The top of a laboratory table floats on four hollow rubber pads, and nothing may be bolted through the rubber. Design the piece that stands in each end of a pad's bore. The lower one centres the pad on the stand, the upper one centres the top on the pad.

Measured from the plate the piece sits on:
- The bore is 61.3 mm wide at the pad's end, with a 1.5 mm rounded edge, and 60 mm at half height.
- The pad is 150 mm high when free and 117 mm at overload, when the bore also bulges inward.
- Both plates are flat steel with a central M8 thread. The lower is 8 mm thick; the upper is 12 mm and closed behind.

A hoist lowers the 215 kg top up to 15 mm aside. If two pieces land first, each takes 215 × 9.81/2 = 1.05 kN. A shove adds an estimated 350 N sideways. The pieces must come off with hand tools. Indoors, 10 to 40 °C, occasional damp. 2400 a year.

The piece has to catch a bore that arrives 15 mm aside, then hold it central. A round shape suits turning from bar. Free-cutting steel keeps that quick at 2400 a year, and zinc plating covers the damp.

The tip is 30 mm across, so it still enters the bore at (61.3 − 30)/2 = 15.6 mm aside. The slope stands 30 degrees from the axis, steep enough for rubber to slide down it at any friction below tan 60° = 1.7.

At the foot, an 8 mm land of 60 mm diameter leaves about 0.6 mm all round. It takes a shove close to the plate, where there is little leverage. Above it the taper leaves the bore room to bulge. At 34 mm high, two cones stay 117 − 68 = 49 mm apart at overload.

A 15 mm counterbore sinks an M8 × 16 screw's head clear of the rubber. Its seat is 7 mm up, so 9 mm of screw enters the plate: right through the 8 mm one, and 3 mm short of the closed back of the other.

CAD program (CadQuery, mm):

```python
"""Locating cone."""

import cadquery as cq

CONE_D, CONE_TIP, CONE_LAND, CONE_H = 60, 30, 8, 34
CONE_SEAT, M8_CLEAR, M8_HEAD_ROOM = 7, 9, 15

result = (
    cq.Workplane("XZ")
    .polyline([
        (0, 0),
        (CONE_D / 2, 0),
        (CONE_D / 2, CONE_LAND),
        (CONE_TIP / 2, CONE_H),
        (0, CONE_H),
    ])
    .close()
    .revolve(360, (0, 0), (0, 1))
    .faces(">Z")
    .workplane(origin=(0, 0, CONE_H))
    .cboreHole(M8_CLEAR, M8_HEAD_ROOM, CONE_H - CONE_SEAT)
)
```
